A carved wooden bird, 12 mm wide at the shoulders, beats its wings. On each side this piece carries the wing's hinge and its down stop. The datum is the hinge axis, level and lengthwise, 8.5 mm from the bird's middle.
- The body's flank is 2.5 mm inboard of the axis. Stay 1 mm clear of the bird's middle.
- The wing root is 3 mm thick, with a slot 5.3 mm wide that reaches 3 mm outboard of the axis.
- The hinge pin is 0.8 mm and turns in this piece.
- The wing beats from 40 degrees up to 48 down. A steel pin of 1 x 6 mm, held here, must stop it at 62 down, lying flat along its underside.
- Pressed with 0.5 N at its tip, the wing loads that pin with about 9 N.
- 800 a year; dry winters and damp summers.

Wood this small would wear at the hinge and split at the stop, so both go into brass. A slice of round-edged flat bar, 5 x 2.5 mm, needs only sawing and one drill jig. It fits the 5.3 mm slot with 0.3 mm of play.

The piece is 7.5 mm long. 1.3 mm stands outboard of the axis, well inside the slot, and 6.2 runs inboard, of which about 3.7 is glued into the shoulder. The hinge hole is 0.9 mm, free on the pin, with 0.8 mm of brass above and below.

The stop's hole slants at 62 degrees, so the pin lies along the wing when it lands, and its last 1.3 mm bear on the wood beyond the slot. It is 1.05 mm wide, for glue, and about 1.7 mm deep. A drill would skid on such a slope, so a small spot face is cut first.

The model, in build123d:

```python
"""Hinge tab. The hinge is the x axis; the tab runs toward -y into the shoulder."""

import math
from build123d import *

LEAD_IN = 0.3
HINGE_TAB_W, HINGE_TAB_T, HINGE_TAB_L, HINGE_TAB_R = 5, 2.5, 7.5, 0.5
HINGE_TAB_NOSE = 1.3
HINGE_TAB_HOLE = 0.9
STOP_ANGLE = 62  # a pin under each tab stops a wing that is pressed so far down, 18 degrees before the link that beats it would line up with its hinge
STOP_PIN_D, STOP_PIN_L, STOP_PIN_HOLE, STOP_PIN_SPOT, STOP_PIN_BACK = 1, 6, 1.05, 1.5, 1.7  # ISO 2338; it lies along the stopped wing, from so far behind the hinge
ROOT_T = 3
ON_FLOOR = (Align.CENTER, Align.CENTER, Align.MIN)


def drilled(d, depth):
    """The room that a twist drill leaves, from z = 0 downward."""
    with BuildPart(mode=Mode.PRIVATE) as hole:
        with BuildSketch(Plane.XZ):
            Polygon((0, 0), (0, -depth - 0.3 * d), (d / 2, -depth), (d / 2, 0), align=None)
        revolve(axis=Axis.Z)
    return hole.part


STOP_PIN_AT = Rot(-STOP_ANGLE, 0, 0) * Pos(0, -STOP_PIN_BACK, -(ROOT_T + STOP_PIN_D) / 2) * Rot(-90, 0, 0)  # its inner end, seen from the tab
STOP_PIN_SEAT = (STOP_PIN_AT.position.Z + HINGE_TAB_T / 2) / math.sin(math.radians(STOP_ANGLE))

with BuildPart() as tab:
    with BuildSketch(Plane.XZ.offset(-HINGE_TAB_NOSE)):
        RectangleRounded(HINGE_TAB_W, HINGE_TAB_T, HINGE_TAB_R)
    extrude(amount=HINGE_TAB_L)
    with Locations(Plane.YZ.offset(HINGE_TAB_W / 2)):
        CounterSinkHole(HINGE_TAB_HOLE / 2, HINGE_TAB_HOLE / 2 + LEAD_IN, counter_sink_angle=90)
    with Locations(STOP_PIN_AT * Pos(0, 0, STOP_PIN_SEAT)):
        add(drilled(STOP_PIN_HOLE, STOP_PIN_SEAT), mode=Mode.SUBTRACT)
    with Locations(STOP_PIN_AT * Pos(0, 0, STOP_PIN_SEAT - LEAD_IN)):
        Cylinder(STOP_PIN_SPOT / 2, STOP_PIN_L, align=ON_FLOOR, mode=Mode.SUBTRACT)  # a spot face, on which the drill starts square

result = tab.part
```
